Two parallel rails join the front bulkhead of a 122 kg robotic mower to the cross member ahead of its rear axle. Measured from the bulkhead's rear face, the cross member begins at 663 mm. Other frame tubes, 30 mm high, meet the rail squarely: on its inner side centred at 379 and 576 mm, on its outer side at 103 and 576 mm. Tops and undersides are flush; a bar at 0 to 25 mm and a post at 273 mm stand on top. The inner faces of the two rails stand 186 mm apart, and each rail may be up to 40 mm wide. The plastic hull hangs from an M6 screw that enters from below at 21 mm.

Take 300 N upward at the front end of each rail. A knock on a front wheel adds 2.2 kN of compression. The rails lie in a damp hull, and 400 are needed a year.

The rail is a 663 mm cantilever that must also accept welded tubes on both sides. Square tube gives flat faces for those joints, so they need only straight saw cuts. S235 welds without preparation.

With the height set at 30 mm, I take 30 x 30 x 3 mm. With its rounded corners the section modulus is about 2,480 mm³, so 300 N x 663 mm gives 80 MPa at the rear. The knock adds 2,200 / 311 = 7 MPa. That leaves ample room below 235 MPa for bumps and for the welds.

A 3 mm wall is too thin for a useful M6 thread, and nobody can reach inside to hold a nut. The lower wall therefore has one 9 mm hole for a blind rivet nut. It sits 21 mm from the front end, where bending is almost nil. The rail is sawn to length, drilled once, and powder coated after welding.

The model, in CadQuery:

```python
"""Rail, lying along y: the bulkhead's rear face is at y = -813, the cross member at y = -150, and z = 0 is at mid-height."""

import cadquery as cq

SIDES = (-1, 1)  # left, right

RIVET_NUTS = {5: (7, 10, 4, 14.5, 9), 6: (9, 9.9, 0.6, 13.9, 7.4)}  # hole, head, head's height, length under it, start of the thread
RAIL_Y = 108
OUTRIGGER_Y = (186, 205)
CROSS_X, OUTRIGGER_X = (-434, -237, -135), (-710, -237)
TUB_SCREWS = [(CROSS_X[0], 0)] + [(x, s * y) for x, y in ((-792, RAIL_Y), *zip(OUTRIGGER_X, OUTRIGGER_Y), (CROSS_X[2], OUTRIGGER_Y[1])) for s in SIDES]
TUBE, TUBE_WALL, PLATE_T = 30, 3, 5
BULKHEAD_X = -818
RAIL_SPAN = (BULKHEAD_X + PLATE_T, CROSS_X[2] - TUBE / 2)


def square_bar(start, end, size, radius):
    return (
        cq.Workplane("XZ", origin=(0, start, 0))
        .rect(size, size)
        .extrude(start - end)
        .edges("|Y")
        .fillet(radius)
    )


def square_tube(start, end, holes, size=TUBE):
    """Square tube along y, with holes (x, y) for rivet nuts in its lower wall."""
    tube = square_bar(start, end, size, TUBE_WALL + 1).cut(
        square_bar(start, end, size - 2 * TUBE_WALL, 1)
    )
    nut_holes = (
        cq.Workplane("XY", origin=(0, 0, -size / 2))
        .pushPoints(holes)
        .circle(RIVET_NUTS[6][0] / 2)
        .extrude(TUBE_WALL)
    )
    return tube.cut(nut_holes)


result = square_tube(*RAIL_SPAN, [(0, TUB_SCREWS[1][0])])
```
